Ahead of the pleated paper filter in a robot vacuum's dust bin we want a coarse filter that catches fluff and hair, so that the paper clogs later. The owner pulls it out with two fingers, rinses it and pushes it back.

It sits in the mouth of a soft plastic frame. The opening there is 127.4 × 23.4 mm with square corners and widens slightly toward the mouth. The paper begins 4 mm behind the mouth. Nothing else holds the filter, so it must stay put by itself. When it is fully clogged the fan may pull up to 2,700 Pa across it, toward the paper. It must let air through freely when clean. 60,000 a year, before spares.

Open-cell foam passes air, can be rinsed and holds itself by its own spring, so a plain pad cut from sheet with a steel-rule die is enough.

I cut it 129.5 × 24.5 mm. That is 2.1 mm more than the opening in length and 1.1 mm in height. Only 0.6 mm more each way would be too little: foam cut with a steel-rule die varies by about 0.8 mm either way, so the smallest pads would be 0.2 mm smaller than the opening, leave a gap for dust and could fall out when the bin is emptied. At 129.5 × 24.5 mm the smallest is still 1.3 mm too long and 0.3 mm too high for the opening, and grips all round. The largest may bow a little, but their edges still seal. The corners have a radius of only 0.5 mm, to fill the frame's square ones.

At 3 mm thick it ends level with the frame's mouth and stays 1 mm off the paper. Clogged, it takes 2,700 Pa over the opening's 127.4 × 23.4 mm = 8.0 N and then leans on the pleats, which support it.

The model, in CadQuery:

```python
"""Prefilter. Open-cell foam on the dirty side; it is pulled out and rinsed."""

import cadquery as cq

FILTER = (130, 26, 21)
PREFILTER_T = 3

result = (
    cq.Workplane("XY")
    .box(FILTER[0] - 0.5, FILTER[1] - 1.5, PREFILTER_T, centered=(True, True, False))  # so far oversize that the smallest die-cut pad still grips
    .edges("|Z")
    .fillet(0.5)
)
```
